6,000 a year of this small part are needed, one for the brake of every joint in a robot arm. It rises 2.5 mm into the path of a turning steel star and stops it.

Heights are from the motor's rear face. A solenoid ends at 5.5 mm; its 2.94 mm rod runs up through the part, is bonded to it and pulls it down. A spring, 4.5 mm across and 3 mm high when pressed, stands on the solenoid and pushes the part up. The part slides in a steel bore of 8 mm, which is open at one side where the star comes in. The star is 2 mm thick, from 11 to 13 mm. It must pass freely when the part is down, and meet it over its full thickness when up.

The star strikes with about 80 N from either side. The part should be up within 5 ms under 0.5 to 1.2 N. Dry, up to 80 °C.

Two positions fix the height of the top. Down, it lies at 10.5 mm, 0.5 mm below the star; up, at 13 mm, level with the star's upper face. The lower end is at 6 mm, 0.5 mm above the solenoid, so the block is 4.5 mm high.

The spring needs 3 mm when pressed and sits in a 5 mm counterbore, 2.5 mm deep. Above it a 3 mm bore takes the rod. What remains weighs about 1.2 g, light enough for the weak spring.

It is turned from 42CrMo4 in one chucking, hardened to 48 HRC against the star's blows, and ground centreless to 7.94 mm, which leaves 0.06 mm of play. A round block also needs no guiding against rotation.

Only the lower outer edge is chamfered, by 0.3 mm. The upper edge stays square, so that the star meets a full flank.

The part in FreeCAD (millimetres):

```python
"""Brake block."""

import FreeCAD as App
import Part
from FreeCAD import Vector

EDGE = 0.3
SOLENOID_TOP = 5.5
PLUNGER = 3
BLOCK_D = 8
BLOCK_H = 4.5
BLOCK_TOP = 10.5
SPRING_D = 4.5
SPRING_FITTED = 3
GUIDE_PLAY = 0.06

bottom = BLOCK_TOP - BLOCK_H
spring_end = SOLENOID_TOP + SPRING_FITTED

block = Part.makeCylinder((BLOCK_D - GUIDE_PLAY) / 2, BLOCK_H, Vector(0, 0, bottom))
block = block.makeChamfer(EDGE, [e for e in block.Edges if e.BoundBox.ZMax < bottom + 0.01])
block = block.cut(Part.makeCylinder((SPRING_D + 0.5) / 2, spring_end - bottom, Vector(0, 0, bottom)))
block = block.cut(Part.makeCylinder(PLUNGER / 2, BLOCK_H, Vector(0, 0, bottom)))

result = block
Part.show(result)
```
